- What it does: closes a hose holder on a robot arm from above and clamps the split sleeve in which the hose lies.
- Datum: the hose's axis, along x, at the middle of the holder. The joint with the holder's foot is level with it.
- Sleeve: 60 mm across, with collars, or a collar and a flare, that start 20 mm or more to each side of the middle.
- Foot: its top is about 38 × 90 mm, with screw holes at y = ±37 in posts of 14 mm.
- Screws: M5 × 60. They pass 50 mm of foot and must fill the threads of a steel plate 5 to 6 mm thick.
- Load: the hose tugs with up to 150 N in any direction.
- Open to coolant and knocks. The cap comes off to change the hose.
- Needed: 6,000 a year, four to a robot.

Like any small cover in these numbers that gets knocked, this one is moulded, in PA6. It is a shell with 3 mm walls, 40 × 90 mm at the joint and 43.5 mm high. Above half height its short sides slope in to a top 44 mm long.

The two long walls have half-round openings of 60 mm, and these edges press on the sleeve. The room between them is left hollow, which saves plastic and keeps the walls even.

Opening and sleeve are both 60 mm, so a cap that shut level with the hose's axis would have no squeeze left. Its face at the joint therefore stands back by 0.5 mm, and the screws can draw the edges down on the sleeve by as much.

The screws set the ears: 60 mm less 50 of foot and 6 of plate leaves 4 mm under the heads, which is 3.5 of ear over the gap of 0.5. Above each ear a well, 9.5 mm wide and opening to 10.6 where the slope cuts it, lets head and key go down. A tug of 150 N upward is 75 N a screw. Walls and wells taper for the mould, which opens straight.

The model, in CadQuery:

```python
"""Holder cap."""

import cadquery as cq

CLEAR = {5: 5.5}
BORE, WIDE, LONG, PITCH, WALL, CAP, EAR = 60, 40, 92, 74, 3, 44, 4
SQUEEZE = 0.5  # the face at the joint stands back so far, for the openings to press on the sleeve

HOLDER_SPOTS = [(0, side * PITCH / 2) for side in (1, -1)]


def oblong(wide, high, radius, z):
    sketch = cq.Sketch().rect(wide, high).vertices().fillet(radius).reset()
    return sketch.moved(cq.Location(cq.Vector(0, 0, z)))


def posts(d0, d1, z0, z1):
    """Tapered posts at both spots, d0 wide at z0 and d1 wide at z1."""
    cone = cq.Solid.makeCone(d0 / 2, d1 / 2, z1 - z0, cq.Vector(0, 0, z0))
    return cq.Workplane("XY").pushPoints(HOLDER_SPOTS).eachpoint(lambda loc: cone.moved(loc))


def cap_body(inset):
    wide, long = WIDE - 2 * inset, LONG - 2 * inset - 2
    sections = [
        oblong(wide - less, across, 5 - inset, z)
        for z, less, across in (
            (SQUEEZE, 0, long),
            (22 - 0.4 * inset, 0.8, long - 0.8),
            (CAP - inset, 1.6, 44 - inset),
        )
    ]
    return cq.Workplane("XY").placeSketch(*sections).loft(ruled=True)


def holder_cap_room():
    return cap_body(WALL).cut(posts(15, 16.5, 0, CAP))


def make_holder_cap():
    sleeve = cq.Workplane("YZ").circle(BORE / 2).extrude(WIDE / 2 + 1, both=True)
    return (
        cap_body(0)
        .cut(holder_cap_room())
        .cut(sleeve)
        .cut(posts(9.5, 11, EAR, CAP))
        .cut(posts(CLEAR[5], CLEAR[5] + 0.2, 0, EAR))
    )


result = make_holder_cap()
```
